- Holds four flat tail plates on a thin-walled carbon boom of 25 mm diameter. Two of these work as a pair, 36 mm apart along the boom.
- Datum: boom axis. Every plate is 1.8 mm thick and centred on a plane through the axis.
- Left and right plates: root edge 20 mm out, one M3 screw each at 27 mm.
- Upper plate: root at 20 mm, M3 at 27 mm.
- Lower plate: root at 25 mm, M3 at 31 mm.
- Load: 21 N up on each side plate, 150 mm from the axis, shared by the pair.
- It must slide along the boom for setting, then hold without crushing it.
- Under salt water and in air. Four a year.

Four plates and a clamp in one profile suit milling from 8 mm 6061 plate, with the screw holes drilled across it in a jig. The metal is left bare, so it must be rinsed after salt water. Rinsing would not save a bore clamped straight onto carbon: in salt water that contact eats bare aluminium. A bore of 25 mm, the boom's own size, would also leave no room for a layer between the two, and no play to slide. So the bore is 25.3 mm, and the boom gets one turn of 0.1 mm polyester tape, its ends butted under the slit, that reaches past the collar on both sides. This leaves 0.1 mm of play, which the pinch screw takes up.

The ring is 3.85 mm thick round the boom. Each lug is 5 mm thick and stands 0.9 mm off its centre plane, so a 1.8 mm plate lies centred on the axis. The lugs are tapped M3 right through, so no nuts are needed.

The worst lug section is at its hole. Half of 21 N x 123 mm is 1,290 N mm; over 5 x 5² / 6 = 21 mm³ that is 62 MPa, far below yield. Where lugs meet the ring, 2 mm fillets ease the corner.

A 3.6 mm slit runs down beside the lower lug. A 4 mm ear across it takes one M3 pinch screw, 20 mm below the axis. The ear ends at 24 mm, just above the lower plate's root.

CAD program (CadQuery, mm):

```python
"""Tail collar."""

import math
import cadquery as cq

CLEAR = {2: 2.2, 3: 3.4, 4: 4.5}
PLATE = 1.6
COVER = 0.1
CLAD = PLATE + 2 * COVER
BOOM_D = 25
WRAP, PLAY = 0.1, 0.1  # one turn of polyester tape keeps the aluminium off the carbon
COLLAR_BORE = BOOM_D + 2 * WRAP + PLAY
COLLAR_THICK = 8
COLLAR_R = 16.5
LUG = 5
LUG_REACH = 33
LUG_SCREW = 27
COLLAR_FILLET = 2
KEEL_REACH, KEEL_SCREW, PINCH_AT, PINCH_SLIT, PINCH_EAR = 36, 31, 20, 3.6, 4


def block(x0, x1, y0, y1):
    return (
        cq.Workplane("XY")
        .box(x1 - x0, y1 - y0, COLLAR_THICK, centered=(False, False, True))
        .translate((x0, y0, 0))
    )


def on_circle(edge, radius):
    """The corners where other edges meet a circle about the origin."""
    c = edge.Center()
    return abs(math.hypot(c.x, c.y) - radius) < 0.01 and abs(c.y) > 0.01


def bore(at, out, size, depth):
    """A hole that runs only inward from an open place."""
    return cq.Workplane(cq.Plane(at, (0, 0, 1), out)).circle(size / 2).extrude(-depth)


def tail_collar_body():
    """A slit ring with a lug behind each of the four fixed plates."""
    near, far = -CLAD / 2, -CLAD / 2 - LUG
    return (
        cq.Workplane("XY")
        .circle(COLLAR_R)
        .extrude(COLLAR_THICK / 2, both=True)
        .union(block(-LUG_REACH, LUG_REACH, far, near))
        .union(block(far, near, -KEEL_REACH, LUG_REACH))
        .union(block(far, near + PINCH_SLIT + PINCH_EAR, -PINCH_AT - PINCH_EAR, 0))
        .edges("|Z")
        .filter(lambda e: on_circle(e, COLLAR_R))
        .fillet(COLLAR_FILLET)
        .cut(cq.Workplane("XY").circle(COLLAR_BORE / 2).extrude(COLLAR_THICK, both=True))
        .cut(block(near, near + PINCH_SLIT, -KEEL_REACH, 0))
    )


COLLAR_TAPS = [  # place on the plate's side of each lug, and the way out of it
    *[((side * LUG_SCREW, -CLAD / 2, 0), (0, 1, 0)) for side in (-1, 1)],
    ((-CLAD / 2, LUG_SCREW, 0), (1, 0, 0)), ((-CLAD / 2, -KEEL_SCREW, 0), (1, 0, 0)), ((-CLAD / 2, -PINCH_AT, 0), (1, 0, 0)),
]
PINCH_FACE = PINCH_SLIT + PINCH_EAR - CLAD / 2

collar = tail_collar_body()
for at, out in COLLAR_TAPS:
    collar = collar.cut(bore(at, out, 3, LUG))
collar = collar.cut(bore((PINCH_FACE, -PINCH_AT, 0), (1, 0, 0), CLEAR[3], PINCH_EAR))

result = collar
```
